In a camera gimbal, four flat bars hang the camera's cross tube from the tilt axis, two at each side of the camera. Take the tilt axis as datum. Each bar is held by two M3 screws of a pivot block, 16 mm above and below that axis, and by two M3 screws of a tube clamp, 32 mm apart and centred on the tube 81 mm below it. To balance different cameras, the tube's distance from the axis must be adjustable from 40 to 110 mm. Camera and cradle weigh 1.5 kg together and may lean 45° sideways. The camera's space begins 5 mm inward of the screw line. It works outdoors in dry weather, and 2,000 are needed a year.

The bar has to carry little and adjust a lot. I rout it from 4 mm phenolic laminate, 9 mm wide and 153.5 long with round ends, so it stays 0.5 mm clear of the camera's space.

Two 3.2 mm holes at the lower end fix the tube clamp. Above them a 3.2 mm slot, 105 mm between its end centres, takes the pivot block's screws. The block can travel 73 mm, which puts the tube 39 to 112 mm from the axis. The slot leaves 2.9 mm of laminate on each side.

Leaning 45°, each bar takes 15 x 0.71 / 4 = 2.7 N sideways. At the longest setting the lever from the lower block screw is 96 mm, and for 73 mm of that the slot leaves two separate strips, 2.9 x 4 mm, which bend in an S. Each takes 1.35 N, so 1.35 x 73 / 2 = 49 N mm on 5.6 mm³ gives 8.8 MPa. Halfway along the strips the lever is 59.5 mm, so 160 N mm over the 6.1 mm between their middles puts 26 N on 11.6 mm² and adds 2.3 MPa. That makes 11 MPa, and the laminate stands some 100 MPa in bending. Strength is no issue; the width is there for stiffness and for room around the screws.

CAD program (CadQuery, mm):

```python
"""Tilt bar, laid flat: +X is up, and the tilt axis crosses at X = 0 when the tube hangs 81 below it."""

import cadquery as cq

BAR_T = 4
M3_CLEAR = 3.2
PITCH = 32  # between a clamp's screws
HALF = PITCH / 2
DROP = 81
BAR_W, BAR_TOP, BAR_SLOT = 9, 52, (47, -58)

top, bottom = BAR_TOP - BAR_W / 2, -DROP - HALF
bar = (
    cq.Workplane("XY")
    .pushPoints([((top + bottom) / 2, 0)])
    .slot2D(top - bottom + BAR_W, BAR_W)
    .pushPoints([(sum(BAR_SLOT) / 2, 0)])
    .slot2D(BAR_SLOT[0] - BAR_SLOT[1] + M3_CLEAR, M3_CLEAR)
    .pushPoints([(bottom, 0), (bottom + PITCH, 0)])
    .circle(M3_CLEAR / 2)
    .extrude(BAR_T)
)

result = bar
```
